Up to ten small leads run fore and aft beside the battery bay of an unmanned aircraft. They must not stray into the bay when the packs are lifted out. Design the guide that holds them; four per aircraft, 160 a year.

Take the lowest inner lead as datum, x outboard, z up. The leads lie in two columns of up to five at 4 mm pitch, each up to 3 mm thick. The guide stands on a plywood shelf whose top is at z = -27 and whose inner edge is at x = -1. The packs and their strap come up as far out as x = -7.8. Leads are changed with their plugs on, the largest about 20 x 6 mm seen end on. Loads are only the leads' own weight at 5 g, with engine vibration.

A closed window holds the leads without ties, provided the plugs can pass. I make it 13.5 x 21 mm: 2.5 mm from the outer lead centres inboard, above and below, which is just high enough for the largest plug, and 7 mm outboard. Its corners have a 2 mm radius, but that doesn't spare the insulation: the leads rub on the window's rims at both ends of the guide, and sharp rims would chafe it. Both are therefore rounded to 1 mm.

The room outboard lets the largest plug pass the other leads. With 2.5 mm on that side too, the window would be 9 mm wide: the plug would leave 3 mm of it at most, and nine leads of 3 mm need 6 mm in two columns. A width of 13.5 mm gives 6 mm for the plug, 6 mm for the leads, 0.7 mm by which the rounded corners hold the plug off the wall, and 0.8 mm of play.

The leads sit almost over the shelf's edge, so the inner wall has to overhang the bay. At 2 mm thick it ends at x = -4.5, which leaves 3.3 mm to the strap. Below the window the outline slopes back to x = 1 and stands wholly on the shelf.

The outer wall slopes outward to a foot 19.5 mm wide, and the guide is 10 mm long, enough area to glue it down without screws. It is sintered in PA12: at 160 a year a mould would not pay.

The part in CadQuery (millimetres):

```python
"""Loom guide."""

import cadquery as cq

PLY = 3
SILL_Z = 344
LOOM_Z = 374
LOOM_PITCH = 4


def opening(x0, x1, y0, y1, radius):
    return (
        cq.Workplane("XZ")
        .center((x0 + x1) / 2, (y0 + y1) / 2)
        .rect(abs(x1 - x0), abs(y1 - y0))
        .extrude(5, both=True)
        .edges("|Y")
        .fillet(radius)
    )


foot, width, height = SILL_Z + PLY - LOOM_Z, LOOM_PITCH + 7, 4 * LOOM_PITCH + 2.5  # wide enough for a plug to pass the other leads
guide = (
    cq.Workplane("XZ")
    .polyline([(-4.5, -6), (1, -14), (1, foot), (width + 9.5, foot), (width + 3, height + 3), (-4.5, height + 3)])
    .close()
    .extrude(5, both=True)
    .cut(opening(-2.5, width, -2.5, height, 2))
)
rims = cq.selectors.BoxSelector((-3, -6, -3), (width + 0.5, 6, height + 0.5))
guide = guide.faces("|Y").edges(rims).fillet(1)  # the leads rub on the window's rims

result = guide
```
